- Floor of a six-rotor cargo drone's hub. Datum: hub centre; mm.
- Each arm socket pulls it outward in its plane with up to 2.5 kN, through four M5 screws.
- These lie 793, 809, 835 and 851 inward of the rotor centres, which stand 975 out at 0, 60 … 300°. The lines at 60° and 240° are turned 1.5° anticlockwise about the rotor centre, those at 120° and 300° clockwise.
- Posts, M4: (±57, ±178), (±193, ±48).
- Legs, M5: ±23, ±15 about (±169, ±85).
- Socket brackets, M4: radius 72, ±24° and ±70° from +x and from −x.
- M3: sensor (±30, 10); lead clamp (±25, −54); mast (170, 115), (170, 125).
- Grommet holes: 50 at centre; 20 at (42, 86), (−135, −46), (149, 121).
- Surrounding skirt, inside corners: (±199.1, ±115.8), (±88.9, ±184.1). Rain must drain.
- 100 a year.

The load lies in the plate's plane, so a flat sheet does the job without ribs or folds. I take 7075-T6, 2.28 mm thick. Each M5 screw passes 2,500 / 4 = 625 N, which presses on its hole with 625 / (5 × 2.28) = 55 MPa.

Laser cutting makes the outline and every hole in one setting, so the six arm patterns keep their angles to each other. All screw holes are clearance holes: 5.5 for M5, 4.5 for M4 and 3.4 for M3. The threads sit in the thicker neighbours.

The outline is the skirt's octagon, drawn in to leave about 0.6 mm all round. That gap drains the hub, so no drain holes are needed. The tightest edge is at the posts' screws, where 3.25 mm of metal remains beside the hole.

CAD program (CadQuery, mm):

```python
"""Lower plate."""

import math
import cadquery as cq

PLATE = 2.28
CLEAR = {3: 3.4, 4: 4.5, 5: 5.5, 6: 6.6}
ROTOR_R = 975
ARM_TOE = (0, 1.5, -1.5, 0, 1.5, -1.5)  # about each motor, which keeps the slanted arms clear of the hub's corners
HUB_X, HUB_Y, HUB_FRONT, HUB_SIDE, HUB_CORNER = 203, 188, 90, 118, 10
PLATE_INSET = 4.5
ROOT_AT = 153
ROOT_SCREWS = (-29, -13, 13, 29)
POST_FRONT, POST_SIDE = (57, 178), (193, 48)
MAIN_HOLE = 50
SERVICE_HOLE = 20
SERVICE_AT = (-135, -46)
GNSS_HOLE_AT = (149, 121)
BRACKET_R = 72
BRACKET_SCREWS = (24, 70)
MAIN_PAD = (7.5, 10)
SENSOR_SCREW = 30
FEED_WAY = (42, 86)
LEAD_CLAMP_Y = -54
LEAD_CLAMP_SCREW = 25
MAST_AT = (170, 185)
FOOT_SCREWS = (-70, -60)
LEG_X = 169
LEG_Y = 85
MOUNT_SCREWS = (23, 15)


def four(x, y):
    return [(x, y), (-x, y), (-x, -y), (x, -y)]


def polar(r, degrees):
    return r * math.cos(math.radians(degrees)), r * math.sin(math.radians(degrees))


def on_spoke(k, toe, x):
    """A point on the hub, x out along a spoke that is turned about its motor."""
    motor = polar(ROTOR_R, 60 * k)
    inward = polar(x - ROTOR_R, 60 * k + toe)
    return motor[0] + inward[0], motor[1] + inward[1]


POSTS = four(*POST_FRONT) + four(*POST_SIDE)
ROOT_HOLES = [on_spoke(k, toe, ROOT_AT + x) for k, toe in enumerate(ARM_TOE) for x in ROOT_SCREWS]
LEAD_CLAMP_HOLES = [(x, LEAD_CLAMP_Y) for x in (LEAD_CLAMP_SCREW, -LEAD_CLAMP_SCREW)]
MOUNT_HOLES = [(x + u, y + v) for x, y in four(LEG_X, LEG_Y) for u, v in four(*MOUNT_SCREWS)]
MAST_HOLES = [(MAST_AT[0], MAST_AT[1] + y) for y in FOOT_SCREWS]
BRACKET_HOLES = [polar(BRACKET_R, s * a) for a in BRACKET_SCREWS for s in (1, -1)]
SENSOR_HOLES = [(x, MAIN_PAD[1]) for x in (SENSOR_SCREW, -SENSOR_SCREW)]


def quartered(*corners):
    """A polygon's points from the corners of its first quarter, anticlockwise."""
    upper = [*corners, *[(-x, y) for x, y in corners[::-1]]]
    return upper + [(x, -y) for x, y in upper[::-1]]


def octagon(grow):
    """The corners of the hub's plan, grown all round."""
    slant = math.atan2(HUB_Y - HUB_SIDE, HUB_X - HUB_FRONT)
    return quartered(
        (HUB_X + grow, HUB_SIDE + grow * math.tan(math.pi / 4 - slant / 2)),
        (HUB_FRONT + grow * math.tan(slant / 2), HUB_Y + grow),
    )


def hub_plate():
    return (
        cq.Workplane("XY")
        .polyline(octagon(-PLATE_INSET))
        .close()
        .extrude(PLATE)
        .edges("|Z")
        .fillet(HUB_CORNER - PLATE_INSET)
        .faces(">Z")
        .workplane(origin=(0, 0, 0))
        .pushPoints(ROOT_HOLES)
        .hole(CLEAR[5])
        .pushPoints(POSTS)
        .hole(CLEAR[4])
        .pushPoints([SERVICE_AT, GNSS_HOLE_AT])
        .hole(SERVICE_HOLE)
    )


def make_lower_plate():
    return (
        hub_plate()
        .faces(">Z")
        .workplane(origin=(0, 0, 0))
        .pushPoints([(0, 0)])
        .hole(MAIN_HOLE)
        .pushPoints([FEED_WAY])
        .hole(SERVICE_HOLE)
        .pushPoints(MOUNT_HOLES)
        .hole(CLEAR[5])
        .pushPoints(BRACKET_HOLES + [(-x, y) for x, y in BRACKET_HOLES])
        .hole(CLEAR[4])
        .pushPoints(SENSOR_HOLES + LEAD_CLAMP_HOLES + MAST_HOLES)
        .hole(CLEAR[3])
    )


result = make_lower_plate()
```
